This piece fixes a surgical holding arm to an operating table's side rail. We need 150 a year.

Take the arm's tilt axis as x, pointing away from the table, with z up. The rail is 25 x 10 mm, centred on z = 0, with its near face at x = -11.5 and edges from sharp to R3. The piece must hook on anywhere along the rail.

A sliding jaw, 13.4 mm deep and 40 mm wide, grips the rail's lower far edge on a 45 degree slope. An M6 screw lifts it from below with up to 3.8 kN. With the jaw closed its sole is at z = -24.5; it falls 6.5 mm and rises 2. A 2.5 mm pin in its back, at z = -21, must limit that travel.

On the other side sits the arm's clamp, with 36 radial face teeth of 60 degrees between 20 and 30 mm diameter, pitch plane at x = 3, drawn up by an M6 screw on the axis. The teeth carry 22 N m. It is wiped with disinfectant.

One screw has to remove play both up and down and in and out. I therefore slope the fixed hook at 45 degrees too, so that lifting the jaw also pulls the rail against the flat face.

The slope turns the screw's 3.8 kN into the same force backward on the jaw. A rail with R3 edges is the worst: it sits 0.9 mm higher in the hook, and the jaw closes 1.8 mm higher. The rail then pushes at z = -10.7, 5.5 mm above the top edge of the wall behind the jaw, so the jaw tips over that edge until its foot bears on the front plate, 3.3 mm below the edge. The screw's lift, 6.7 mm in front of the edge, tips it further; the rail's downward push, 4.4 mm in front, holds it back. Without friction the foot bears with 3,800 N x (5.5 + 6.7 - 4.4) / 3.3 = 9,000 N, and the wall takes 12,800 N. That wall is 8 mm thick and 14.8 mm high: at worst 12,800 N x 14.8 mm / 427 mm³ = 444 MPa. In 303 stainless, which yields at about 240 MPa, it would stay bent. I therefore have the piece milled from 17-4 PH stainless, bought aged to H1150, which yields at 725 MPa, 1.6 times the worst stress. It mills more slowly than 303, but needs no heat treatment afterwards. The foot is 12 mm thick, with a 10 mm recess for the screw's head and 6 mm of thread above it.

An 11 mm slot in the wall lets the jaw's pin travel 8.5 mm. The tilt screw has 13 mm of thread.

The profile is open along the rail, so it is milled as one constant section, 40 mm wide, with R3.2 corners that a cutter can reach. The toothed boss is cut from the same block. It is tumbled and passivated.

CAD program (build123d, mm):

```python
"""Rail clamp, of 17-4 PH stainless aged to H1150; the tipping jaw would bend a wall of 303."""

from math import radians, sqrt, tan
from build123d import *

POINT = 0.5 / tan(radians(59))  # height of a 118 degree drill point, in diameters
DOWEL_D = 2.5
RAIL_H, RAIL_T, RAIL_EDGE = 25, 10, 1.5  # European operating-table side rail, 25 x 10; the jaw shuts on edges from sharp to R3, and on the US rail, 28.6 x 9.5
RAIL_FACE, RAIL_CLAMP_Y, RAIL_CLAMP_TOP, RAIL_CLAMP_BOTTOM, RAIL_CORNER = -11.5, 40, 23.5, -43, 3.2
RAIL_RECESS_D, RAIL_RECESS_Z = 10, -37  # the rail screw's head runs in a recess of the clamp's foot
RAIL_HOOK_BACK, RAIL_HOOK_ROOF, RAIL_HOOK_TIP = -28, 16.5, 10  # hook and jaw slope at 45 degrees, and draw the rail's far edges against the face
JAW_T = 13.5
JAW_SOLE = -24.5
JAW_PIN_Z = -21
JAW_OPEN, JAW_SPARE, JAW_WALL, JAW_WALL_TOP = 6.5, 2, 8, -16.2  # wide open, the clamp hooks on anywhere along the rail
SERRATION_D, SERRATION_BORE, SERRATION_H, SERRATION_FLOOR = 30, 20, 3, 1.5  # face teeth of the tilt; their pitch plane stands so high
TEETH = 36
TOOTH_ANGLE = 60
TOOTH_TIP = 0.65
TOGGLE_M = 6
CUT = Mode.SUBTRACT


def facing(at, out):
    """The place of a hole whose mouth is at `at` and looks toward `out`."""
    return Location(Plane(at, z_dir=out))


def turned(*corners, mode=Mode.ADD):
    """Revolves a sketch about z. A corner is (diameter, z), or (diameter, z, chamfer)."""
    points, outline = [Vector(c[0] / 2, c[1]) for c in corners], []
    for k, (corner, point) in enumerate(zip(corners, points)):
        beside = (points[k - 1], points[(k + 1) % len(points)])
        outline += [point + (p - point).normalized() * corner[2] for p in beside] if corner[2:] and corner[2] else [point]
    with BuildPart(mode=Mode.PRIVATE) as feature:
        with BuildSketch(Plane.XZ):
            Polygon(*outline, align=None)
        revolve(axis=Axis.Z)
    add(feature.part, mode=mode)


def drilled(d, depth, point=True, lead=0):
    """A hole that ends in the drill's point, or flat (through holes too), with a lead-in at its mouth."""
    mouth = [(d + 2 * lead, 2), (d + 2 * lead, 0), (d, -lead)] if lead else [(d, 2)]
    turned((0, 2), *mouth, (d, -depth), (0, -depth - point * POINT * d), mode=CUT)


def tooth_slope(count):
    """The roots of face teeth fall away from the centre of their pitch plane."""
    return tan(radians(90 / count)) / tan(radians(TOOTH_ANGLE / 2))


def tooth_gaps(count, radii, between=False, blind=False):
    """Radial V gaps in a face that looks up, with z = 0 as pitch plane. The first lies on x, or half a pitch on; a blind one ends in the cutter's cone."""
    (start, end), slope, half = radii, tooth_slope(count), 2 * tan(radians(TOOTH_ANGLE / 2))
    section, run = Plane((end, 0, -end * slope), x_dir=(0, 1, 0), z_dir=(1, 0, 0)), Vector(start - end, 0, (end - start) * slope)
    with BuildPart(mode=Mode.PRIVATE) as gap:
        with BuildSketch(section):
            Polygon((0, 0), (half, 2), (-half, 2), align=None)
        extrude(amount=run.length, dir=run.normalized())
        if blind:
            with BuildSketch(section):
                Polygon((0, 0), (half, 2), (0, 2), align=None)
            revolve(axis=Axis((end, 0, 0), (0, 0, start - end)), revolution_arc=180)
    with PolarLocations(0, count, between * 180 / count):
        add(gap.part, mode=CUT)


SERRATION_GAPS = (SERRATION_D / 2 + 1, SERRATION_BORE / 2 - 1)


def serrated_boss(between):
    """A boss on z = 0 with a ring of face teeth."""
    tip = SERRATION_H + TOOTH_TIP
    with BuildPart(mode=Mode.PRIVATE) as boss:
        turned((0, 0), (SERRATION_D, 0), (SERRATION_D, tip), (SERRATION_BORE, tip), (SERRATION_BORE, SERRATION_FLOOR), (0, SERRATION_FLOOR))
        with Locations((0, 0, SERRATION_H)):
            tooth_gaps(TEETH, SERRATION_GAPS, between)
    add(boss.part)


JAW_BACK, JAW_X, JAW_FLOOR = RAIL_FACE - JAW_T, RAIL_FACE - JAW_T / 2, JAW_SOLE - JAW_OPEN


def rail_slope(z):
    """The point at a height on the slope of the hook, or of the jaw; they touch the rail's rounded far edges."""
    return RAIL_FACE - RAIL_T + abs(z) - RAIL_H / 2 + (2 - sqrt(2)) * RAIL_EDGE, z


back, width = JAW_BACK - JAW_WALL, DOWEL_D + 0.2
with BuildPart() as clamp:
    with BuildSketch(Plane.XZ) as outline:
        inner = [rail_slope(RAIL_HOOK_ROOF), (RAIL_FACE, RAIL_HOOK_ROOF), (RAIL_FACE, JAW_FLOOR), (JAW_BACK, JAW_FLOOR)]
        outer = [(back, RAIL_CLAMP_BOTTOM), (0, RAIL_CLAMP_BOTTOM), (0, RAIL_CLAMP_TOP), (RAIL_HOOK_BACK, RAIL_CLAMP_TOP)]
        Polygon((RAIL_HOOK_BACK, RAIL_HOOK_TIP), rail_slope(RAIL_HOOK_TIP), *inner, (JAW_BACK, JAW_WALL_TOP), (back, JAW_WALL_TOP), *outer, align=None)
        fillet([outline.vertices().sort_by_distance(corner)[0] for corner in inner + outer], RAIL_CORNER)
    extrude(amount=RAIL_CLAMP_Y / 2, both=True)
    with BuildSketch(Plane.YZ.offset(back)):  # the jaw's pin runs here
        with Locations((0, JAW_PIN_Z + (JAW_SPARE - JAW_OPEN) / 2)):
            SlotOverall(JAW_SPARE + JAW_OPEN + DOWEL_D, width, rotation=90)
    extrude(amount=JAW_WALL + 1, mode=CUT)
    with Locations(Plane.YZ):
        serrated_boss(False)
        drilled(TOGGLE_M, -RAIL_FACE, point=False)
    with Locations(facing((JAW_X, 0, RAIL_CLAMP_BOTTOM), (0, 0, -1))):
        drilled(TOGGLE_M, JAW_FLOOR - RAIL_CLAMP_BOTTOM + 1, point=False)
        drilled(RAIL_RECESS_D, RAIL_RECESS_Z - RAIL_CLAMP_BOTTOM, point=False)

result = clamp.part
```
